A servo motor hangs shaft down over a gear chamber and has to drive a wheel of 108 teeth, module 2.5, whose axis is 167.5 mm away; design the pinion for 54 N m at peak and 2,900 rpm in grease. Measured down from the motor's flange face, its spigot ends at 8 mm and its 35 mm shaft at 58 mm, with a 10 × 8 × 32 key and an M8 thread in the end; the wheel's teeth lie from 71 to 93 mm, and a 25 × 37 × 7 ball bearing waits in the housing from 100 to 107 mm. The housing leaves 78 mm across beside the teeth, and we build 600 a year.

The wheel sits well below the end of the motor's shaft, so the pinion has to be a long sleeve. Left overhung, 1,650 N at the teeth would act 82 mm from the motor's face. I therefore run a 25 mm journal on down into the housing's bearing, which holds the free end. The motor's own bearings already fix the shaft along its axis, so the shoulder above the journal stops 99.5 mm from the motor's face, 0.5 mm short of the bearing's inner ring. At 100 mm it would meet the ring with no end play, and a small error in the depths would press on both as the motor is bolted down.

The distance gives 26 teeth on a 70 mm blank. They are 26 mm wide, 2 mm past the wheel's face on each side. The upper sleeve is 50 mm across over the 35 mm bore, which leaves 4.2 mm of wall above the keyway, and it ends 2 mm short of the motor's spigot. An M8 screw comes up from below through a 9 mm hole, with its head sunk 10 mm into the journal. At the bottom of the blind bore a wider groove gives the broach room for its chips.

It is 16MnCr5, turned, hobbed, broached and case-hardened. Bore and journal are ground last, so that they run true to each other.

CAD program (build123d, mm):

```python
"""Swivel pinion. z rises toward the motor, whose flange face lies at z = 365."""

import math
from typing import NamedTuple
from build123d import *

LEAD = 0.5  # lead-in chamfer
BEARINGS = {"6902": (15, 28, 7), "6805": (25, 37, 7), "6905": (25, 42, 9), "6808": (40, 52, 7), "6909": (45, 68, 12), "6810": (50, 65, 7), "6812": (60, 78, 10), "6814": (70, 90, 10)}  # ISO 15: bore, outside, width
KEYS = {22: (6, 6, 25, 3.5, 2.8), 35: (10, 8, 32, 5, 3.3)}  # DIN 6885 by shaft: width, height, length, depth in shaft and hub


def spot(axis, u, v, level):
    """A point from its two coordinates across an axis and its level along it."""
    return Vector({"X": (level, u, v), "Y": (u, level, v), "Z": (u, v, level)}[axis])


def polar(radius, angle, centre=(0, 0)):
    return centre[0] + radius * math.cos(math.radians(angle)), centre[1] + radius * math.sin(math.radians(angle))


class Motor(NamedTuple):
    side: float
    flange: float
    body: float
    cap_r: float
    length: float
    pilot_r: float
    pilot: float
    bolt_r: float
    bolt: int
    shaft: int
    shaft_end: float
    shaft_bolt: int
    key_at: float


MAIN_MOTOR = Motor(side=176, flange=20, body=168, cap_r=55, length=220, pilot_r=114.3 / 2, pilot=8, bolt_r=100, bolt=12, shaft=35, shaft_end=58, shaft_bolt=8, key_at=33)  # servo flange 200 / 114.3 h7
SWIVEL_MODULE = 2.5
SWIVEL_PINION_TEETH = 26
SWIVEL_MOTOR_FACE = 365
PINION_FLOOR = 265
PINION_FLOAT = 0.5  # from the bearing's inner ring up to the shoulder, as the motor's bearings fix the shaft
BACKLASH = 0.1
CENTRE_FROM, CENTRE_TO = 272, 294


def plane(axis, level):
    """The sketch plane across an axis; its two coordinates are those of spot()."""
    return {"X": Plane.YZ.offset(level), "Y": Plane.XZ.offset(-level), "Z": Plane.XY.offset(level)}[axis]


def facing(origin, z_dir, x_dir=None, spin=0):
    return Plane(origin=origin, x_dir=x_dir, z_dir=z_dir).location * Rot(0, 0, spin)


def outline(corners):
    """A sketch through corners (u, v), or (u, v, radius) where one is rounded."""
    points = [Vector(c[:2]) for c in corners]
    bends = []
    for before, corner, after, given in zip(points[-1:] + points, points, points[1:] + points, corners):
        if len(given) == 2:
            bends.append([corner])
            continue
        back, on = (before - corner).normalized(), (after - corner).normalized()
        half = math.acos(back.dot(on)) / 2
        run, rise = given[2] / math.tan(half), given[2] / math.sin(half) - given[2]
        bends.append([corner + back * run, corner + (back + on).normalized() * rise, corner + on * run])
    return joined(bends)


def joined(bends):
    """A sketch of corners and three-point arcs, with straight lines from each to the next."""
    edges = []
    for bend, following in zip(bends, bends[1:] + bends):
        if len(bend) == 3:
            edges.append(Edge.make_three_point_arc(*bend))
        if (bend[-1] - following[0]).length > 1e-6:
            edges.append(Edge.make_line(bend[-1], following[0]))
    face = Face(Wire(edges))
    return face if face.normal_at().Z > 0 else -face


def oblong(u0, u1, v0, v1, radius=0):
    return outline([(u, v, radius) if radius else (u, v) for u, v in ((u0, v0), (u1, v0), (u1, v1), (u0, v1))])


def disc(radius, centre=(0, 0)):
    with BuildSketch() as sketch:
        with Locations(centre):
            Circle(radius)
    return sketch.face()


def slab(axis, sketch, start, end, draft=0, edge=0, mode=Mode.ADD):
    """Extrudes a sketch along an axis; it narrows by the draft, and the rim of its far end is rounded by edge."""
    way = spot(axis, 0, 0, math.copysign(1, end - start))
    face = plane(axis, start) * sketch
    with BuildPart() as part:
        extrude(face if face.normal_at().dot(way) > 0 else -face, amount=abs(end - start), taper=draft)
        if edge:
            fillet(part.faces().sort_by(Axis((0, 0, 0), way))[-1].edges(), edge)
    return merged(part.part, mode)


def block(x0, x1, y0, y1, z0, z1, radius=0, draft=0, edge=0, mode=Mode.ADD):
    return slab("Z", oblong(x0, x1, y0, y1, radius), z0, z1, draft, edge, mode)


def turn(axis, profile, centre=(0, 0), mode=Mode.ADD):
    """Revolves a profile of (radius, level) corners about an axis through centre."""
    with BuildPart() as part:
        revolve(Plane.XZ * outline(profile), Axis.Z)
    return merged(facing(spot(axis, *centre, 0), spot(axis, 0, 0, 1), spot(axis, *polar(1, 101), 0)) * part.part, mode)


def merged(solid, mode):
    if mode != Mode.PRIVATE:
        add(solid, mode=mode)
    return solid


class Section(NamedTuple):
    """A turned piece: the (radius, z) corners of its outside and of its bore, both with z rising."""
    outside: list
    inside: list = ()


def stepped(start, *steps, inside=False, lead=LEAD):
    """Corners along steps of (diameter, up to z); each edge that stands out has a lead-in chamfer, but for those of a circlip's groove."""
    way, corners = -1 if inside else 1, []
    lengths = [b[1] - a for a, b in zip([start] + [s[1] for s in steps], steps)]
    for k, (d, end) in enumerate(steps):
        r = d / 2
        for z, other, turn_in in ((start, k - 1, 1), (end, k + 1, -1)):
            free = not 0 <= other < len(steps) or (way * (d - steps[other][0]) > 2 * lead + 0.4 and not is_groove(steps, lengths, other, way))
            corners += [(r - way * lead, z), (r, z + turn_in * lead)][::turn_in] if free and lengths[k] > 3 * lead else [(r, z)]
        start = end
    return corners


def is_groove(steps, lengths, k, way):
    return 0 < k < len(steps) - 1 and lengths[k] < 7 and all(way * (steps[j][0] - steps[k][0]) > 0 for j in (k - 1, k + 1))


def bored(start, *steps, lead=LEAD):
    return stepped(start, *steps, inside=True, lead=lead)


def turned(section):
    inside = section.inside or [(0, section.outside[0][1]), (0, section.outside[-1][1])]
    corners = section.outside + inside[::-1]
    turn("Z", [c for c, following in zip(corners, corners[1:] + corners) if c != following])


def half_tooth(module, teeth, radius, backlash):
    """Half the angle of a 20 degree involute tooth at a radius."""
    pitch, pressure = module * teeth / 2, math.radians(20)
    roll = math.acos(min(1, pitch * math.cos(pressure) / radius))
    return math.degrees((math.pi * module / 2 - backlash) / (2 * pitch) + math.tan(pressure) - pressure - math.tan(roll) + roll)


def tip_d(module, teeth):
    return module * (teeth + 2)


class Teeth(NamedTuple):
    module: float
    teeth: int
    start: float
    end: float
    backlash: float = BACKLASH
    shift: float = 0


def toothed(module, teeth, root, tip, thinned):
    """A sketch of involute teeth between two radii; a tooth stands on +x."""
    foot, bends = max(root, module * teeth / 2 * math.cos(math.radians(20))), []
    for k in range(teeth):
        for side in (-1, 1):
            at = lambda r: Vector(polar(r, 360 * k / teeth + side * half_tooth(module, teeth, r, thinned)))
            flank = [[at(r) for r in (tip, foot + 0.4 * (tip - foot), foot)][::side]] + [[at(root)]] * (foot > root)
            bends += flank[::side]
    return joined(bends)


def cut_teeth(gear):
    """Cuts the gaps of a spur gear or of an outer spline."""
    module, teeth, start, end, backlash, shift = gear
    pitch, thinned = module * teeth / 2, backlash - 2 * shift * module * math.tan(math.radians(20))
    root, tip = pitch + (shift - 1.25) * module, pitch + (shift + 1.05) * module
    slab("Z", Face(disc(tip + 1).outer_wire(), [toothed(module, teeth, root, tip, thinned).outer_wire()]), start, end, mode=Mode.SUBTRACT)


def cut_keyway(shaft, start, end):
    width, *_, depth = KEYS[shaft]
    block(0, shaft / 2 + depth, -width / 2, width / 2, start, end, mode=Mode.SUBTRACT)


def motor_socket(floor, mouth):
    """The steps of the blind bore for the motor's shaft, with chip room for the broach."""
    return [(MAIN_MOTOR.shaft + 8, floor + 6), (MAIN_MOTOR.shaft, mouth)]


SWIVEL_INPUT_FLOOR = SWIVEL_MOTOR_FACE - MAIN_MOTOR.shaft_end
SWIVEL_PINION = Teeth(SWIVEL_MODULE, SWIVEL_PINION_TEETH, CENTRE_FROM - 2, CENTRE_TO + 2)


def blank(gear):
    return tip_d(gear.module, gear.teeth + 2 * gear.shift), gear.end


def swivel_pinion_section():
    foot, top = PINION_FLOOR - BEARINGS["6805"][2], SWIVEL_MOTOR_FACE - 10
    return Section(stepped(foot, (25, PINION_FLOOR + PINION_FLOAT), (29, SWIVEL_PINION.start), blank(SWIVEL_PINION), (50, top)), bored(foot, (15, foot + 10), (9, SWIVEL_INPUT_FLOOR), *motor_socket(SWIVEL_INPUT_FLOOR, top)))


with BuildPart() as gear:
    turned(swivel_pinion_section())
    cut_teeth(SWIVEL_PINION)
    cut_keyway(MAIN_MOTOR.shaft, SWIVEL_INPUT_FLOOR + 3, SWIVEL_MOTOR_FACE)

result = gear.part
```
